- Takes 10 A from a bare round conductor, 1.8 mm in diameter, to a spring-clamped copper core. It is plugged on and pulled off live.
- Heights are from the floor that the contact stands on.
- The conductor crosses 19.4 mm below the floor. It may enter 0.4 mm off centre, and end up 1 mm higher or lower. Press on it with at least 10 N from each side.
- The pocket below is 4 mm deep front to back, 5.8 mm wide at the top and 5.2 mm at its end, 24 mm below the floor.
- The seat on the floor is 8.2 mm wide.
- Above, a hood's socket, 4.7 mm wide, ends at 16.5 mm and holds the contact down.
- A clamp spring grips the upper part through a window 4.8 mm wide, 13.3 mm up. It must not slip off upward, and the core must not slide out.
- 400,000 a year.

A flat fork does everything without a bend, so a progressive die makes it from 1.2 mm strip. Spring-temper phosphor bronze carries the current and serves as its own spring; silver plating suits the live plugging.

The slot is 1.2 mm wide, and the conductor spreads each tine 0.3 mm. Over 16.4 mm, with a mean width of 1.8 mm, that gives about 13 N. The stress at the 2 mm root is about 264 MPa. The mouth flares to 2.8 mm, which catches a conductor 0.5 mm off centre, and the tines run on 2 mm past it for the height error.

Stops 7.6 mm wide stand on the floor. The tail is 4.4 mm wide, so 10 A makes 1.9 A/mm².

A half-sheared stud, 1.8 mm across and 0.3 mm high, stands just above the spring's window. It keeps the spring on, and its square edge bites into the core.

CAD program (CadQuery, mm):

```python
"""Live contact."""

import cadquery as cq

FLOOR_Z = 6
OUTLET_Z = 1.6
CONDUCTOR_DEPTH = 15
STRIP, CORNER_R, TAIL_WIDTH, TAIL_TOP, STOP_WIDTH, STOP_HEIGHT = 1.21, 0.3, 4.4, 16.4, 7.6, 2
JAW_WIDTH, JAW_ROOT, JAW_GAP, JAW_WIPE, FLARE, FLARE_LENGTH = (5.2, 4.2), -3, 1.2, 2, 2.8, 2.2
JAW_TIP = OUTLET_Z - CONDUCTOR_DEPTH - JAW_WIPE - FLARE_LENGTH - FLOOR_Z
STUD_Z, STUD_D, STUD_HEIGHT = 14.6, 1.8, 0.3


def contact_outline(lead=0):
    """Corners across and up: the tail, the stops that stand on the base's floor, and the tapering jaw."""
    half = [(JAW_WIDTH[1] / 2, JAW_TIP - lead), (JAW_WIDTH[0] / 2, JAW_ROOT), (JAW_WIDTH[0] / 2, 0), (STOP_WIDTH / 2, 0),
            (STOP_WIDTH / 2, STOP_HEIGHT), (TAIL_WIDTH / 2, STOP_HEIGHT), (TAIL_WIDTH / 2, TAIL_TOP)]
    return half + [(-y, z) for y, z in half[::-1]]


def jaw_slot(lead=0):
    """Corners of the slot between the tines, from its flared mouth to its root."""
    tip = JAW_TIP - lead
    half = [(FLARE / 2, tip - 1), (FLARE / 2, tip), (JAW_GAP / 2, tip + FLARE_LENGTH), (JAW_GAP / 2, JAW_ROOT)]
    return half + [(-y, z) for y, z in half[::-1]]


def make_contact(lead=0):
    """A flat fork of spring-temper strip. The conductor spreads each tine 0.3, and the tine's own spring presses with 13 N."""
    slot = (
        cq.Sketch()
        .face(cq.Wire.makePolygon([cq.Vector(y, z) for y, z in jaw_slot(lead)], close=True))
        .vertices(">Y")
        .fillet(JAW_GAP / 2 - 0.05)
        .reset()
    )
    blank = (
        cq.Sketch()
        .face(cq.Wire.makePolygon([cq.Vector(y, z) for y, z in contact_outline(lead)], close=True))
        .vertices()
        .fillet(CORNER_R)
        .reset()
    )
    contact = (
        cq.Workplane("YZ")
        .placeSketch(blank)
        .extrude(STRIP)
        .cut(cq.Workplane("YZ").placeSketch(slot).extrude(STRIP))
    )
    # half-sheared stud: its square edge bites into the clamped core, and it locks the clamp spring on the tail
    stud = cq.Workplane("YZ", origin=(0, 0, STUD_Z)).circle(STUD_D / 2).extrude(STUD_HEIGHT)
    return contact.cut(stud).union(stud.translate((STRIP, 0, 0)))


result = make_contact()
```
